Design the folding arm that carries one motor and rotor of a mini quadcopter. Each aircraft has two of this hand: 600,000 a year.

Origin on the vertical hinge axis, x along the arm, z = 0 at the underside of the cover along its beam, 1.1 below this part's own lowest edge, mm.

- Rotor axis at (72.5, -6.5). Its upper bush, 4 x 2, sits at z = 9 to 11.
- Motor: 8 diameter, 16 long, lying along x at z = 5.85. Its front is 9.5 short of the rotor axis, and a 3.7 mm pinion runs on from there. It is pressed upward from below and needs air.
- Crown wheel round the rotor axis: 16.4 diameter.
- Hinge: a socket of 6.4 bore above z = 9.9, over a rubber ring. The lower bearing is a boss of the arm cover, which closes the underside as far as x = 49.3 and takes 1.4 mm screws at x = 16.5 and 38.
- Pod cover: it closes the rest of the underside. Its cup rises round the pod to z = 5.4 and carries the rotor shaft's lower bush at z = -0.5 to 1.5. Two 1.4 mm screws hold it at x = 61.9, 6.7 to each side of the arm's middle line.
- Two 0.7 mm leads leave upward through the hinge.
- Sprung noses of 0.9 radius seat 4.75 from the axis, at 210° open and 90° folded.
- Landing: 4 N upward at x = 78.2.

The arm is a gearbox housing as much as a beam, so I mould it in ABS as a channel open downward. One core forms the motor's cradle and the upper bush's seat together, and the pinion and the shaft's upper end then don't depend on how two tools line up. The lower bush still does: it sits in the pod cover, which centres on the pod's outside. If it lies 0.1 mm off, the shaft leans over the 9.5 mm between the bushes' middles, and the crown wheel's teeth, 7.6 mm out, rise or fall by 0.1 x 7.6 / 9.5 = 0.08 mm at the pinion.

The channel is 10.5 mm wide and 10.6 mm high with 1.1 mm walls. It steps down to a neck near the hinge, whose side walls thicken to 1.5 mm beside the root. At x = 16 the landing gives 4 x 62.2 = 249 N mm. The bare channel there has about 48 mm⁴, so it sees 249 x 3.5 / 48 = 18 MPa, under half of ABS's yield.

Two ribs and an end stop locate the motor, with six 2.2 mm holes above it. The bush is pressed into a 3.94 mm seat. The trunnion is 6 mm outside with a 3.6 mm hole for the leads. Two notches in the round root take the sprung noses.

The part in FreeCAD (millimetres):

```python
"""Arm A."""

import math
import FreeCAD as App
import Part
from FreeCAD import Vector

WALL = 1.1
CORNER_R = WALL / 2
PILOT = 1.1
BOSS_D = 3.3
SPLAY, FOLD = 30, 120
REACH, CRANK = 72.5, 6.5
ARM_W, ARM_H, ARM_WALL = 10.5, 11.7, 1.1
NECK_LOW, NECK_TOP, RAMP = 2.7, 9, (19.5, 23)
KNEE_OUT, KNEE_IN = 11, 16
ROOT_R = 5.2
NECK_WALL = 1.5
TRUNNION_D = 6
TRUNNION_H = 4
WIRE_HOLE = 3.6
DETENT_R = 0.9
DETENT_DEEP = 0.45
ARM_SCREW_X = 38
ARM_SCREW_Z = 2.6
NECK_SCREW_X, NECK_SCREW_Z = 16.5, 5
POD_R, POD_TOP, POD_SPLIT = 9.5, 13.2, 3.4
CUP_TOP = 5.4
POD_SCREW = (-10.6, 6.7)
COOL_X, COOL_PITCH, COOL_D = -16.6, (4.6, 5.2), 2.2
MOTOR_D = 8
MOTOR_LONG = 16
MOTOR_FACE = -9.5
MOTOR_Z = 5.85
SADDLES = (-14.3, -24.3)
BUSH_D, BUSH_LONG, BUSH_Z = 4, 2, (-0.5, 9)  # ISO 2795 bush 1.5 x 4 x 2
BUSH_SEAT_D = BUSH_D - 0.06
DRIVER_NOSE_D = 2.8


def tan(degrees):
    return math.tan(math.radians(degrees))


def polar(r, degrees):
    return r * math.cos(math.radians(degrees)), r * math.sin(math.radians(degrees))


def oblong(x0, x1, y0, y1):
    return [(x1, y0), (x1, y1), (x0, y1), (x0, y0)]


def inset(points, by):
    """The anticlockwise outline moved inward; by is a list with one distance for the side that leaves each corner."""
    moved = []
    for k, p in enumerate(points):
        before, here, after = (Vector(q[0], q[1], 0) for q in (points[k - 1], p, points[(k + 1) % len(points)]))
        a, b = (here - before).normalize(), (after - here).normalize()
        turn = a.cross(b).z
        corner = here + (b * by[k - 1] - a * by[k]) * (1 / turn)
        r = max(p[2] - math.copysign(1, turn) * by[k], 0.15) if len(p) > 2 and p[2] else 0
        moved.append((corner.x, corner.y, r))
    return moved


def outline(points, z=0):
    """A closed wire through corners (x, y) or (x, y, radius)."""
    corners = []
    for k, p in enumerate(points):
        before, here, after = (Vector(q[0], q[1], z) for q in (points[k - 1], p, points[(k + 1) % len(points)]))
        if len(p) < 3 or not p[2]:
            corners.append((here, None, here))
            continue
        a, b = (before - here).normalize(), (after - here).normalize()
        half = a.getAngle(b) / 2
        leg = p[2] / math.tan(half)
        corners.append((here + a * leg, here + (a + b).normalize() * (p[2] / math.sin(half) - p[2]), here + b * leg))
    edges = []
    for (start, middle, end), following in zip(corners, corners[1:] + corners[:1]):
        if middle is not None:
            edges.append(Part.Arc(start, middle, end).toShape())
        if (following[0] - end).Length > 1e-6:
            edges.append(Part.LineSegment(end, following[0]).toShape())
    return Part.Wire(edges)


def prism(points, z0, z1, draft=0, at=None):
    """The outline drawn from z0 to z1, narrowing that way by its draft; it has its own size at z0, or at the height given."""
    if not draft:
        return Part.Face(outline(points, z0)).extrude(Vector(0, 0, z1 - z0))
    way, at = math.copysign(1, z1 - z0), z0 if at is None else at
    wires = [outline(inset(points, [(z - at) * way * tan(draft)] * len(points)), z) for z in (z0, z1)]
    return Part.makeLoft(wires, True, True)


def block(x0, x1, y0, y1, z0, z1, draft=0):
    """A box or rib; with draft it has these sizes at its free end z1."""
    return prism(oblong(x0, x1, y0, y1), z0, z1, draft, z1)


def post(x, y, z0, z1, d, draft=0.6):
    """A round boss or core pin that stands on z0 and is d across at its free end z1."""
    height, base, way = abs(z1 - z0), Vector(x, y, z0), Vector(0, 0, math.copysign(1, z1 - z0))
    if not draft:
        return Part.makeCylinder(d / 2, height, base, way)
    return Part.makeCone(d / 2 + height * tan(draft), d / 2, height, base, way)


def across(profile, y0, y1):
    """A profile of (x, z) drawn from y0 to y1."""
    points = [Vector(x, y0, z) for x, z in profile]
    return Part.Face(Part.makePolygon(points + points[:1])).extrude(Vector(0, y1 - y0, 0))


def along(profile, x0, x1):
    """A profile of (y, z) drawn from x0 to x1."""
    return prism(profile, x0, x1).rotated(Vector(0, 0, 0), Vector(1, 1, 1), 120)


def pilot_hole(x, y, mouth, end, d=PILOT):
    """The hole for a self-tapping screw, with its lead-in."""
    lead = math.copysign(0.3, end - mouth)
    return [post(x, y, mouth, end, d - 0.05, 0.7), post(x, y, mouth, mouth + lead, d, 35)]


def tangent_point(point, side):
    """Where a line from the point touches the arm's round root."""
    x, y = point
    return polar(ROOT_R, math.degrees(math.atan2(y, x) + side * math.acos(ROOT_R / math.hypot(x, y))))


KNEES = (KNEE_OUT, CRANK + ARM_W / 2), (KNEE_IN, CRANK - ARM_W / 2)


def arm_plan(wall=0.0, end=REACH - 6, neck=None):
    """The cranked outline of an arm; its root is a circle that both sides touch."""
    a, b = (Vector(*tangent_point(knee, side), 0) for knee, side in zip(KNEES, (1, -1)))
    c = (a + b) * (ROOT_R**2 / (ROOT_R**2 + a.dot(b)))
    points = [KNEES[1], (end, KNEES[1][1]), (end, KNEES[0][1]), KNEES[0], (c.x, c.y, ROOT_R)]
    return inset(points, [wall] * 3 + [neck or wall] * 2)


def arm_roof(wall=0.0):
    """The side view of an arm's top."""
    return [(REACH, ARM_H - wall), (RAMP[1] + wall / 3, ARM_H - wall), (RAMP[0] + wall / 3, NECK_TOP - wall), (-10, NECK_TOP - wall)]


def arm_sole(wall=0.0):
    """The side view of an arm's underside."""
    return [(-10, NECK_LOW + wall), (RAMP[0] + wall / 3, NECK_LOW + wall), (RAMP[1] + wall / 3, wall), (REACH, wall)]


def arm_beam(wall=0.0, neck=None):
    sole = arm_sole(ARM_WALL) if not wall else [(-10, -1), (REACH, -1)]
    return prism(arm_plan(wall, neck=neck), -1, ARM_H + 1, 0.8, ARM_WALL).common(across(sole + arm_roof(wall), -10, 20))


def motor_can():
    start = Vector(MOTOR_FACE - MOTOR_LONG - 0.03, 0, MOTOR_Z)
    return Part.makeCylinder((MOTOR_D - 0.02) / 2, MOTOR_LONG + 0.03, start, Vector(1, 0, 0))


def pod_ribs():
    return [polar(POD_R - 0.3, angle) for angle in (38, -38)]


POD = Vector(REACH, CRANK, 0)

inner = ARM_W / 2 - ARM_WALL

# The hollow beam, with the corners under its roof rounded
room = arm_beam(ARM_WALL, NECK_WALL)
roof_edges = [e for e in room.Edges
              if e.CenterOfMass.z > MOTOR_Z and e.CenterOfMass.x < REACH - POD_R and e.BoundBox.XLength > 1]
arm = arm_beam().cut(room.makeFillet(CORNER_R, roof_edges))
arm = arm.cut(post(REACH, CRANK, 0, POD_TOP, 2 * POD_R - 1.6, 0))

# The pod's roof, with the seat of the upper bush
top, seat, eye = POD_TOP, BUSH_Z[1] + BUSH_LONG, DRIVER_NOSE_D / 2 + 0.3
profile = Part.Face(outline([
    (POD_R, POD_SPLIT), (POD_R - 0.15, top - 0.9, 0.7), (POD_R - 1.3, top - 0.9), (POD_R - 1.8, top, 0.5), (3.6, top), (3.4, seat + 1), (eye, seat + 1), (eye, seat),
    (BUSH_SEAT_D / 2, seat), (BUSH_SEAT_D / 2, BUSH_Z[1] + 0.3), (BUSH_D / 2 + 0.15, BUSH_Z[1]), (3.05, BUSH_Z[1]), (3.1, seat), (4.3, seat), (4.6, top - 1),
    (POD_R - 2.4, top - 1), (POD_R - 1.9, top - 1.9), (POD_R - 1.15, top - 1.9, CORNER_R), (POD_R - 1, POD_SPLIT)]))
profile = profile.rotated(Vector(0, 0, 0), Vector(1, 0, 0), 90)
arm = arm.fuse(profile.revolve(Vector(0, 0, 0), Vector(0, 0, 1), 360).translated(POD))
arm = arm.fuse([post(x, y, CUP_TOP + 0.1, top - 3, 2.2, 1).translated(POD) for x, y in pod_ribs()])
arm = arm.cut(post(REACH, CRANK, 0, top - 2.6, 2 * POD_R - 2.4, 1).cut(post(REACH, CRANK, 0, top, 12, 0)))

# Screw bosses beside the pod
x, y = POD_SCREW
for side in (1, -1):
    ear = [(x - 1.6, side * (inner + 0.4)), (x + 1.6, side * (inner + 0.4)), (x + 1.6, side * (y + 1.6), 1.55), (x - 1.6, side * (y + 1.6), 1.55)]
    arm = arm.fuse(prism(ear[::side], POD_SPLIT, ARM_H - 2, 0.6).translated(POD))
    arm = arm.cut([hole.translated(POD) for hole in pilot_hole(x, side * y, POD_SPLIT, ARM_H - 3)])
arm = arm.cut(block(x - 2.45, 0, -10, 10, -1, POD_SPLIT).translated(POD))

# The motor's cradle and end stop, and the pinion's way into the pod
ribs = [block(x - 0.5, x + 0.5, -inner - 0.2, inner + 0.2, ARM_H - 0.5, MOTOR_Z + 0.8, 0.5) for x in SADDLES]
rear = MOTOR_FACE - MOTOR_LONG - 0.1
ribs += [block(rear - 1, rear, -inner - 0.2, inner + 0.2, ARM_H - 0.5, MOTOR_Z + 2, 0)]
arm = arm.fuse([rib.cut(motor_can()).translated(POD) for rib in ribs])
arm = arm.cut(along([(-2.3, 0), (2.3, 0), (2.2, MOTOR_Z + 2.2, 2), (-2.2, MOTOR_Z + 2.2, 2)], MOTOR_FACE - 0.5, MOTOR_FACE + 2).translated(POD))

# The cover's two screws; the one in the neck ties the lower bearing to the arm.
for x, face, roof, end in ((ARM_SCREW_X, ARM_SCREW_Z, ARM_H, ARM_H - 2), (NECK_SCREW_X, NECK_SCREW_Z, NECK_TOP, NECK_TOP - 0.7)):
    arm = arm.fuse(post(x, CRANK, roof - 0.5, face, BOSS_D))
    arm = arm.cut(pilot_hole(x, CRANK, face, end))
arm = arm.cut([post(REACH + COOL_X + i * COOL_PITCH[0], CRANK + j * COOL_PITCH[1], ARM_H - ARM_WALL - 0.2, ARM_H + 0.2, COOL_D, 0)
               for i in (-1, 0, 1) for j in (-0.5, 0.5)])

# The hollow trunnion, and a notch for the open and for the folded detent
trunnion = post(0, 0, NECK_TOP - 0.2, NECK_TOP + TRUNNION_H, TRUNNION_D, 0)
rim = [e for e in trunnion.Edges if isinstance(e.Curve, Part.Circle) and e.CenterOfMass.z > NECK_TOP + 1]
arm = arm.fuse(trunnion.makeChamfer(0.6, rim))
arm = arm.cut(post(0, 0, NECK_TOP - 2, NECK_TOP + TRUNNION_H + 0.5, WIRE_HOLE))
for angle in (180 - SPLAY, 180 - SPLAY + FOLD):
    arm = arm.cut(post(*polar(ROOT_R - DETENT_DEEP + DETENT_R, angle), NECK_TOP + 0.1, NECK_LOW, 2 * DETENT_R))

result = arm.removeSplitter().mirror(Vector(0, 0, 0), Vector(0, 1, 0))
Part.show(result)
```
